This deck closes the drum-shaped base of a hospital robot and carries the column above. Datum: robot's axis, front −y, angles from front.

- Shell inside: radius 253, but flat across the front at y=−234.5.
- Posts below, M6: r=239.8 at ±58°,±122°; (±140,±60), rear pair adjustable. Springs round the latter press up, 115 N each.
- Posts above, M6: (±105,−40),(±105,160); 400 N each, up or down.
- A liner lies flat on top, outside radius 165 about (0,60): M4 at r=228, ±35°,±95°.
- Motor drive below: M4 (±71,−20±25).
- Scanner, Ø76, passes through at (0,−165); its bracket below: M3 (±47,−165±32).
- Grommets: Ø44 (−105,20),(−60,148); Ø20 (108,48); Ø26 (−137,109).
- Indoor, some damp. 300 a year.

A flat plate with round openings and threads is laser work: cut, then drilled, tapped and countersunk in a jig, and powder coated.

Thickness follows from the column's rear posts, which stand 104 mm from the nearest deck post. Taking a strip 100 mm wide, 400 × 104 / (100 × 6² / 6) = 69 MPa, comfortable for S235. Six millimetres also gives M4 threads 1.5 diameters, so the drive and the liner need no nuts.

The plate is a disc of radius 252, cut straight at y = −232 to stay 2.5 mm behind the shell's flat. The scanner gets an 80 mm hole.

Screws into the deck posts and the front guide posts are countersunk from above, because the liner lies over them. The rear guide posts have plain 6.6 mm holes, which let them find their place before tightening; their heads stand up inside the liner's opening. The column posts' screws are sunk from below.

CAD program (CadQuery, mm):

```python
"""Lower deck."""

import math
import cadquery as cq

CLEAR = {3: 3.4, 4: 4.5, 5: 5.5, 6: 6.6}
SUNK_HEAD = {3: 6.72, 4: 8.96, 6: 13.44}  # ISO 10642


def polar(r, angle):
    """A place in plan, the angle counted from straight ahead toward +x."""
    return r * math.sin(math.radians(angle)), -r * math.cos(math.radians(angle))


def corners(x, y, about=(0, 0)):
    return [(about[0] + i * x, about[1] + j * y) for j in (-1, 1) for i in (-1, 1)]


def moved(places, by):
    return [(x + by[0], y + by[1]) for x, y in places]


POST_ANGLES = (-58, 58, 122, 238)
LINER_CHORD = -232
ISLAND_Y = 60
LINER_SCREWS = [polar(228, a) for a in (-95, -35, 35, 95)]
PLATE_R = 252
DECK_T = 6
POST_R = 242.8
POST_INSET = 3
POST_SCREWS = [polar(POST_R - POST_INSET, a) for a in POST_ANGLES]
SLOT_POSTS = corners(105, 100, (0, ISLAND_Y))
LOOM_HOLES = [(-105, 20), (-60, 148)]
LOOM_D = 44
LEAK_AT = (108, 48)
HOSE_HOLE = 20
SPILL_AT = (-137, 109)
SPILL_HOLE = 26
WHEEL_X = 200
FLATS_END = -42
ANCHOR_T = 3
ANCHOR_Z = FLATS_END - ANCHOR_T
CARRIER_W = 30
CARRIER_X = WHEEL_X + ANCHOR_Z - CARRIER_W / 2
GUIDE_Y = 60
GUIDES = corners(CARRIER_X, GUIDE_Y)
SET_GUIDES, FREE_GUIDES = GUIDES[:2], GUIDES[2:]  # a rear post finds its place by the carrier before its screws are tightened
DRIVE_Y = -20
DRIVE_HOLES = corners(71, 25)
SCANNER_Y = -165
SCANNER_HOLE = 80
BRACKET_HOLES = corners(47, 32)

DRIVE_SCREWS = moved(DRIVE_HOLES, (0, DRIVE_Y))
LOWER_TAPS = {4: LINER_SCREWS + DRIVE_SCREWS, 3: moved(BRACKET_HOLES, (0, SCANNER_Y))}
LOWER_DRILLS = {CLEAR[6]: FREE_GUIDES}
OPENINGS = {
    LOOM_D: LOOM_HOLES,
    HOSE_HOLE: [LEAK_AT],
    SPILL_HOLE: [SPILL_AT],
    SCANNER_HOLE: [(0, SCANNER_Y)],
}

sunk_above = SET_GUIDES + POST_SCREWS
sunk_below = SLOT_POSTS

# the round plate, cut off straight at the liner
beyond_chord = (
    cq.Workplane("XY")
    .box(2 * PLATE_R, PLATE_R, DECK_T, centered=(True, False, False))
    .translate((0, LINER_CHORD - PLATE_R, 0))
)
part = cq.Workplane("XY").circle(PLATE_R).extrude(DECK_T).cut(beyond_chord)

for holes in (OPENINGS, LOWER_DRILLS, LOWER_TAPS):
    for d, places in holes.items():
        part = part.faces(">Z").workplane(origin=(0, 0, 0)).pushPoints(places).hole(d)

part = (
    part.faces(">Z")
    .workplane(origin=(0, 0, 0))
    .pushPoints(sunk_above)
    .cskHole(CLEAR[6], SUNK_HEAD[6], 90)
)

# seen from below, y runs the other way
part = (
    part.faces("<Z")
    .workplane(origin=(0, 0, 0))
    .pushPoints([(x, -y) for x, y in sunk_below])
    .cskHole(CLEAR[6], SUNK_HEAD[6], 90)
)

result = part
```
